In our servo a potentiometer reads the angle of the output gear from below. Join the two so that there is no play in turning, though their axes may be 0.15 mm apart in any direction. The potentiometer must feel no side load.

With z = 0 at the potentiometer's mounting face:
- its shaft is 1.5 mm across and ends at z = 4.7 mm; the last 2.5 mm has a flat, 0.4 mm deep;
- the output gear has a 3.4 mm bore from z = 1.0 to 9.7, and beyond it a slot 1.6 mm wide, 3.2 mm long and 1.8 mm deep.

The only torque is the potentiometer's own friction. Travel is 90 degrees each way. The joint is dropped in from above during assembly and can't be reached later. Quantity: 20,000 a year.

Two slides at right angles allow an offset in any direction and still pass on the angle, so this is an Oldham coupling in one piece. It is a 3 mm round post, 7 mm long, with 0.2 mm of room round it in the gear's bore.

At the bottom, a flatted slot takes the shaft and is 0.3 mm longer than the shaft needs, so the key slides 0.15 mm each way along the flat. At the top, a tongue 2.9 mm long slides as far in the gear's 3.2 mm slot, square to the first.

Sliding fits alone would leave play in turning. Small round ribs are too tight, by 0.04 mm on each side of the tongue and by 0.03 mm against the shaft's flat, and are crushed to size as the parts go together. That needs a soft, tough material: PA6, injection moulded.

The key rests on the shaft's tip and has 0.2 mm free above it, so nothing needs fastening.

The model, in CadQuery:

```python
"""Drive key. An Oldham coupling between the potentiometer's flatted shaft and the output gear: its slot and its tongue lie square to each other.
The key's lower end is z = 0, which lies 2.5 mm above the potentiometer's mounting face. POT_TIP_Z and KEY_Z are counted from the servo's base, 13.3 mm below that face."""

import cadquery as cq

LEAD_IN = 0.3
SLOT_W = 1.6
POT_SHAFT_D = 1.5
POT_FLAT = 0.4
POT_TIP_Z = 18
KEY_D, KEY_Z, KEY_L = 3, 15.8, 7
TONGUE_L, TONGUE_H, KEY_PLAY = 2.9, 1.8, 0.02
KEY_FLOAT = 0.15  # each way: the key slides in y on the shaft's flat, and in x in the output gear's slot
CRUSH_R, CRUSH, CRUSH_PITCH = 0.2, 0.04, 0.8  # ribs on the key, which are crushed by so much (on the shaft's flat by KEY_PLAY / 2 less) and leave it no play in turning


def level(z):
    return cq.Workplane("XY", origin=(0, 0, z))


def key_socket():
    """The key's slot for the flatted shaft, with two crush ribs on the flat's side."""
    flat_x = POT_SHAFT_D / 2 - POT_FLAT
    depth = POT_TIP_Z - KEY_Z
    beyond_flat = (
        level(0)
        .box(KEY_D, KEY_D, depth, centered=(False, True, False))
        .translate((flat_x + KEY_PLAY / 2, 0, 0))
    )
    ribs = (
        level(0)
        .center(flat_x - CRUSH + CRUSH_R, 0)
        .rarray(1, CRUSH_PITCH, 1, 2)
        .circle(CRUSH_R)
        .extrude(depth)
    )
    return (
        level(0)
        .slot2D(POT_SHAFT_D + KEY_PLAY + 2 * KEY_FLOAT, POT_SHAFT_D + KEY_PLAY, 90)
        .extrude(depth)
        .cut(beyond_flat)
        .cut(ribs)
    )


tongue = (
    level(KEY_L)
    .slot2D(TONGUE_L, SLOT_W - KEY_PLAY)
    .extrude(TONGUE_H)
    .faces(">Z")
    .edges()
    .chamfer(LEAD_IN)
)
tongue_ribs = (
    level(KEY_L)
    .rarray(CRUSH_PITCH, SLOT_W + 2 * (CRUSH - CRUSH_R), 2, 2)
    .circle(CRUSH_R)
    .extrude(TONGUE_H - LEAD_IN)
)
key = (
    level(0)
    .circle(KEY_D / 2)
    .extrude(KEY_L)
    .union(tongue)
    .union(tongue_ribs)
    .cut(key_socket())
)

result = key
```
